A toy robot has pointed ears and slanting side walls on its scoop, and we want one piece for both.

Measure from the hole at the right-angled corner, along the two legs. As an ear, it hangs on pegs at (0, 0) and (0, 15) mm. As a scoop wall, it hangs on pegs at (0, 15) and (15, 15) mm. It is used on the left and on the right.

In running it carries next to nothing, at most 0.3 N of cargo leaning on it. The real load is a child pulling it off; each peg lets go at roughly 20 N, an estimate.

Pegs are 7.8 mm, with barbs that need an 8.0 mm hole and a 10.2 x 1.8 mm recess at both mouths of a 6.5 mm piece. The grid is 15 mm. Make 400,000 a year.

The two uses need holes at (0, 0), (0, 15) and (15, 15). Filling a right triangle of two pitches on the grid gives six holes, includes all three, and looks right both as an ear and as a wall. Two pegs in any pair of holes stop it turning.

The legs are 44.6 mm long overall. Corners are rounded at 7.3 mm about the outer holes, so no sharp point is left on an ear that a child may fall on.

With so little load, ABS is chosen for colour and price; nothing on this piece has to flex, because the barbs are on the pegs. Both faces are alike, so one mould serves left and right.

A 1.4 mm rim, a 1.9 mm web and a ring round each hole keep it light, and spread a pull at the tip to the rings. Core pins meet at mid-thickness in a two-plate mould.

CAD program (build123d, mm):

```python
"""Triangle."""

from functools import cache
from math import radians, tan
from build123d import *

PITCH = 15
THICK = 6.5  # beams and plates
WIDTH = 14.6  # a beam: 0.2 short of the grid on each side
DRAFT = 1
RIB_DRAFT = 0.6
EDGE_R = 0.4
HOLE_D = 8
RECESS_D, RECESS_DEEP, MOUTH = 10.2, 1.8, 0.25
RING_D, RIM, POCKET_DEEP, POCKET_R, TIE_R = 12.8, 1.4, 2.3, 0.5, 1
Z = Vector(0, 0, 1)


def turned(*profile):
    """A solid of revolution about z from (radius, z) points."""
    with BuildPart() as part:
        with BuildSketch(Plane.XZ):
            Polygon(*profile, align=None)
        revolve(axis=Axis.Z)
    return part.part


def tapered(face, reach, angle):
    """The face drawn out by the vector reach, with draft: it narrows on the way, or widens if the angle is negative."""
    face = face.face()
    with BuildPart() as part:
        extrude(face, amount=reach.length, dir=reach.normalized())
        sides = part.faces().filter_by(lambda f: abs(f.normal_at().dot(reach.normalized())) < 0.1)
        draft(sides, Plane(face.center(), z_dir=reach), angle)
    return part.part


def rounded_pockets(faces, radius=POCKET_R):
    """The faces with their corners rounded; what is too narrow for a core is dropped."""
    kept = []
    for face in faces:
        if face.area > 12:
            face = face if face.normal_at().Z > 0 else -face
            kept.append(face.fillet_2d(radius, [v for v in face.vertices() if is_corner(face, v)]))
    return kept


def is_corner(face, vertex):
    ends = [e.tangent_at(t) for e in face.edges() for t in (0, 1) if (e @ t - Vector(vertex)).length < 1e-4]
    return len(ends) == 2 and ends[0].cross(ends[1]).length > 0.05


@cache
def socket(deep):
    """The room of a kit hole, from its mouth at z = 0 downward."""
    lean = tan(radians(RIB_DRAFT))
    return turned(
        (0, 0), (RECESS_D / 2 + MOUTH, 0), (RECESS_D / 2, -MOUTH), (RECESS_D / 2 - RECESS_DEEP * lean, -RECESS_DEEP),
        (HOLE_D / 2 + (deep - RECESS_DEEP) * lean, -RECESS_DEEP), (HOLE_D / 2, -deep), (0, -deep))


def lattice(outline, inner, holes):
    """A flat kit piece: rim, web, a ring round each hole and a tie between neighbouring rings."""
    top = Plane.XY.offset(THICK / 2)
    with BuildSketch() as web:
        add(inner)
        with Locations(holes):
            Circle(RING_D / 2, mode=Mode.SUBTRACT)
    with BuildPart() as pockets:
        for face in rounded_pockets(web.faces()):
            add(tapered(top * face, -Z * POCKET_DEEP, DRAFT))
        for a in map(Vector, holes):
            for b in map(Vector, holes):
                if tuple(a) < tuple(b) and abs((b - a).length - PITCH) < 0.01:
                    with Locations(Plane((a + b) / 2 + Z * (THICK / 2 - POCKET_DEEP), z_dir=b - a)):
                        Cylinder(TIE_R, PITCH - RING_D + 1, mode=Mode.SUBTRACT)
    with BuildPart() as part:
        add(tapered(outline, Z * THICK / 2, DRAFT))
        fillet(part.edges().group_by(Axis.Z)[-1], EDGE_R)
        add(pockets.part, mode=Mode.SUBTRACT)
        with Locations(top), Locations(holes):
            add(socket(THICK / 2), mode=Mode.SUBTRACT)
        mirror(about=Plane.XY)
    return part.part


def plate(corners, holes):
    """A plate with a hole in each of these corners."""
    outlines = []
    for width in (WIDTH, WIDTH - 2 * RIM):
        with BuildSketch() as outline:
            Polygon(*corners, align=None)
            offset(amount=width / 2)
        outlines.append(outline.sketch)
    return lattice(*outlines, holes)


holes = [(i * PITCH, k * PITCH) for i in range(3) for k in range(3 - i)]

result = plate([(0, 0), (2 * PITCH, 0), (0, 2 * PITCH)], holes)
```
